Inside a moulded ABS control dial, a core has to grip the potentiometer's shaft and pass on up to 40 N mm from the fingers; with two dials on each mixer, 2,000 are needed a year. Measured from the panel's face along the axis, the potentiometer's threaded neck ends at 3.5 mm and its 5.96 mm shaft at 11.5 mm, with a flat 1.5 mm from the axis that starts at 4.5 mm. The dial is moulded round the core, has a grip 15.5 mm across that ends at 16.2 mm, and leaves a 3.4 mm side hole at 8.2 mm for an M3 x 5 set screw; its outside is wiped with 70% ethanol.

The set screw needs a metal thread, since a thread in ABS would creep under its pressure. Free-cutting brass is turned from bar, drilled and tapped, and does not rust if ethanol or water gets in.

At 12 mm across, the bush leaves up to (15.5 - 12) / 2 = 1.75 mm of plastic round it, and its wall gives the M3 screw nearly 3 mm of thread, almost six turns. The screw sits 4 mm from the open end. Tight on the flat, its outer end is 1.5 + 5 = 6.5 mm from the axis, 0.5 mm outside the bush, where it keys the dial.

The length is 10 mm, from 4.2 to 14.2 mm above the panel: 0.7 mm clear of the neck below, with 2 mm of plastic above.

The 6.1 mm bore slides over the shaft and is 7.8 mm deep, 0.5 mm past the shaft's end. It is blind, so molten plastic cannot enter from the top.

CAD program (CadQuery, mm):

```python
"""Dial bush. Z = 0 is its open end, 4.2 mm above the panel's face; +Z points away from the panel."""

import cadquery as cq

BUSH_D, BUSH_L, BUSH_BORE, BUSH_DEPTH, BUSH_SCREW_Z = 12, 10, 6.1, 7.8, 4

screw_hole = (
    cq.Workplane("XZ", origin=(0, 0, BUSH_SCREW_Z))
    .circle(1.5)
    .extrude(-BUSH_D)
)

bush = (
    cq.Workplane("XY")
    .circle(BUSH_D / 2)
    .extrude(BUSH_L)
    .faces("<Z")
    .workplane()
    .hole(BUSH_BORE, BUSH_DEPTH)
    .cut(screw_hole)
)

result = bush
```
